Two rows of battery cells stand in a welded steel case, and this wall behind them holds up to 12 kN from each row, passed on by liners 171 mm wide centred 97.5 mm either side of the middle. Measured from the case's middle and underside and from the rows' bearing face, it meets the floor at height 1.5 and the side walls at ±218.5, with a 1.5 mm inner bend between them; an 18 mm divider and rails outside ±186 meet its front, 5 mm props at ±101 and ±184 and a beam at heights 174 to 179 its back, and corner posts start 12.9 mm back, outside ±178.5. At height 196 each row's hold-down bar rests a foot 60 mm wide and 22 mm deep, with M5 screws 15 mm either side of the row's middle, 13.5 mm back; people carry the box, so mass counts, and 3,000 are needed a year.

The wall has to pass 24 kN to the members around it and give the hold-down bars a seat. One S235 sheet of 2.5 mm, laser-cut and folded once, does both: a 437 mm wide upright and a ledge at height 196.

Four windows, 152 mm high, take out about 0.8 kg: 2 × (69 + 62) × 152 × 2.5 mm³ of steel. The strips left between them stand where there is backing: 36 mm at the divider, 28 mm at each inner prop and 41.5 mm at each outer one. Each liner overlaps the strips at its edges by 6 mm.

The ledge is 22 mm deep under the bars' feet, on tabs 63 mm wide, and has 6.4 mm holes for M5 clinch nuts. Outside ±177 it narrows to 12 mm, which clears the corner posts by 0.9 mm. Two further notches on each side are also 12 mm from the face. The lower corners are cut off by 3 mm to pass the case's bend. The sheet is powder coated after welding.

CAD program (build123d, mm):

```python
"""Abutment. The rows bear on its face at y = 0."""

from build123d import *

SIDES = (-1, 1)
THIN = 1.5
THICK = 2.5
SOFT_BEND = 1
WELD_ROOM = 3
NOTCH_R = 2
CORNER_R = 3
CLINCH = {3: (4.2, 6.3, 1.5), 4: (5.4, 7.9, 2), 5: (6.4, 8.7, 2)}  # hole, body, height
WIDTH = 440
WALL_X = WIDTH / 2 - THIN  # inner face of a side wall
BAY_W = 177
FRAME_TOP, DIVIDER_W = 196, 18
ROW_X = (DIVIDER_W + BAY_W) / 2
WINDOW_Z = (22, 174)
LEDGE = 22
LEDGE_NARROW = 12
ABUTMENT_WINDOWS, ABUTMENT_NOTCHES = ((18, 87), (115, 177)), ((41, 66), (129, 157), (177, WIDTH))
BAR_SCREW_X = 15
BAR_SCREW_OUT = 13.5
BAR_SCREWS_X = [s * ROW_X + t * BAR_SCREW_X for s in SIDES for t in SIDES]


def bent(plane, corners, t, skin=0, bend=SOFT_BEND):
    """Section of sheet t thick along a middle line, bent square at each corner; skin thickens both faces."""
    points = [Vector(corner) for corner in corners]
    ways = [(b - a).normalized() for a, b in zip(points, points[1:])]
    lefts = [Vector(), *[Vector(-way.Y, way.X) * (t / 2 + skin) for way in ways], Vector()]
    faces = {side: [p + (a + b) * side for p, a, b in zip(points, lefts, lefts[1:])] for side in SIDES}
    with BuildSketch(plane) as section:
        Polygon(*faces[-1], *reversed(faces[1]), align=None)
        for side, face in faces.items():
            for corner, before, after in zip(face[1:], ways, ways[1:]):
                inner = before.cross(after).Z * side > 0
                fillet(section.vertices().sort_by_distance(corner)[0], bend * t - skin if inner else (bend + 1) * t + skin)
    return section.sketch


def patch(u0, u1, v0, v1, r=0):
    """A rectangle between two pairs of bounds."""
    with BuildSketch() as outline:
        with Locations(((u0 + u1) / 2, (v0 + v1) / 2)):
            Rectangle(abs(u1 - u0), abs(v1 - v0))
        if r:
            fillet(outline.vertices(), r)
    return outline.sketch


m = THICK / 2
with BuildPart() as abutment:
    extrude(bent(Plane.YZ, [(m, THIN), (m, FRAME_TOP - m), (LEDGE, FRAME_TOP - m)], THICK), WALL_X, both=True)
    chamfer(abutment.edges().filter_by(Axis.Y).group_by(Axis.Z)[0], WELD_ROOM)
    with BuildSketch(Plane.XZ):
        for s in SIDES:
            for x0, x1 in ABUTMENT_WINDOWS:
                add(patch(s * x0, s * x1, *WINDOW_Z, CORNER_R))
    extrude(amount=-THICK, mode=Mode.SUBTRACT)
    with BuildSketch(Plane.XY.offset(FRAME_TOP)):
        for s in SIDES:
            for x0, x1 in ABUTMENT_NOTCHES:
                add(patch(s * x0, s * x1, LEDGE_NARROW, 2 * LEDGE, NOTCH_R))
        with Locations(*[(x, BAR_SCREW_OUT) for x in BAR_SCREWS_X]):
            Circle(CLINCH[5][0] / 2)
    extrude(amount=-THICK, mode=Mode.SUBTRACT)

result = abutment.part
```
